- Backs the rubber safety edge round the rear of a 330 kg driverless parcel vehicle, so that a touch squeezes the edge instead of denting the bumper skin.
- Datum: vehicle centre line, and the skin's rearmost outer face as depth 0, counted forwards.
- Skin outline each side: 160 at depth 0, 416 at depth 58, 421 at depth 250; corners rounded 120 and 80. It is 2.5 thick and ends at depth 260.
- The safety edge is 20 high, at the beam's height, and ends at depth 195.
- Two 25 mm square steel arms, centred 130 each side, end at depth 23.
- Four 5 mm steel tabs for the skin's screws stand on top: 120 each side on the face, and at depth 236 in the wings.
- Push: 230 N continuous at 380 from the centre; 720 N peak between the arms.
- Road spray; 150 a year.

The beam has to follow the skin closely and take welds from arms and tabs, so it is one length of 20 × 20 × 1.5 mm steel tube, bent four times and powder coated with the frame. Its outer face runs 3 mm inside the skin's outside, which leaves 0.5 mm behind the plastic. Its inner face then lies at depth 23, where the arms end.

All bends have a 70 mm centreline radius, so one former makes them. The straight middle reaches 150 mm each side, enough for the arms to meet a flat face. The ends stop at depth 250, past the safety edge and under the wing tabs.

The section modulus is about 600 mm³. At a corner, 230 N × 237 mm gives 91 MPa. The 720 N peak between the arms gives 78 MPa. The same peak on a corner would reach 285 MPa and bend the tube; the brief asks only for the continuous push there.

The model, in build123d:

```python
"""Bumper beam: x to the right of the centre line, y forwards, z up from the road. The skin's rearmost face lies at y = -66, so depth is y + 66."""

import math
from build123d import *

CUT = Mode.SUBTRACT
COVER_T = 2.5  # wall after forming
BUMPER_X, BUMPER_FLAT, BUMPER_R, WING_DRAFT = 420, 160, 80, 1.5
REAR_BUMPER = dict(out=66, low=152, top=252, hump=310, end=194)  # out: from y = 0 back to the skin's rearmost face; end: the y where its wings end
STRIP_UP = 18
BEAM = 20
BEAM_WALL = 1.5
BEAM_R = 70
BEAM_GAP = 0.5


def tan(degrees):
    return math.tan(math.radians(degrees))


def beside(points, gap):
    """The line through points, moved to its left by gap; radii follow."""
    ways = [(Vector(*b[:2]) - Vector(*a[:2])).normalized() for a, b in zip(points, points[1:])]
    moved = []
    for p, a, b in zip(points, ways[:1] + ways, ways + ways[-1:]):
        out = Vector(-a.Y - b.Y, a.X + b.X) * (gap / (1 + a.dot(b)))
        moved.append((p[0] + out.X, p[1] + out.Y, p[2] - gap * math.copysign(1, a.cross(b).Z) if len(p) > 2 and p[2] else 0))
    return moved


Z = Vector(0, 0, 1)


def bumper_line(out, depth):
    """A bumper's plan, from its left wing round to its right one."""
    right = [(BUMPER_FLAT, -out, 120), (BUMPER_X - 4, -8, BUMPER_R), (BUMPER_X - 4 + (depth + 8) * tan(WING_DRAFT), depth)]
    return [*((-p[0], *p[1:]) for p in right[::-1]), *right]


BEAM_IN = COVER_T + BEAM_GAP + BEAM


def beam_line(out, low, end, **_):
    """The corners of a bumper beam's middle line."""
    return [Vector(*p[:2], low + STRIP_UP) for p in beside(bumper_line(out, end - 10), BEAM_IN - BEAM / 2)]


sizes = REAR_BUMPER

line = beam_line(**sizes)
with BuildPart() as beam:
    with BuildLine() as path:
        FilletPolyline(*line, radius=BEAM_R)
    with BuildSketch(Plane(line[0], x_dir=Z, z_dir=line[1] - line[0])):
        RectangleRounded(BEAM, BEAM, 1.5 * BEAM_WALL)
        RectangleRounded(BEAM - 2 * BEAM_WALL, BEAM - 2 * BEAM_WALL, 0.5 * BEAM_WALL, mode=CUT)
    sweep(path=path.line)

result = beam.part
```
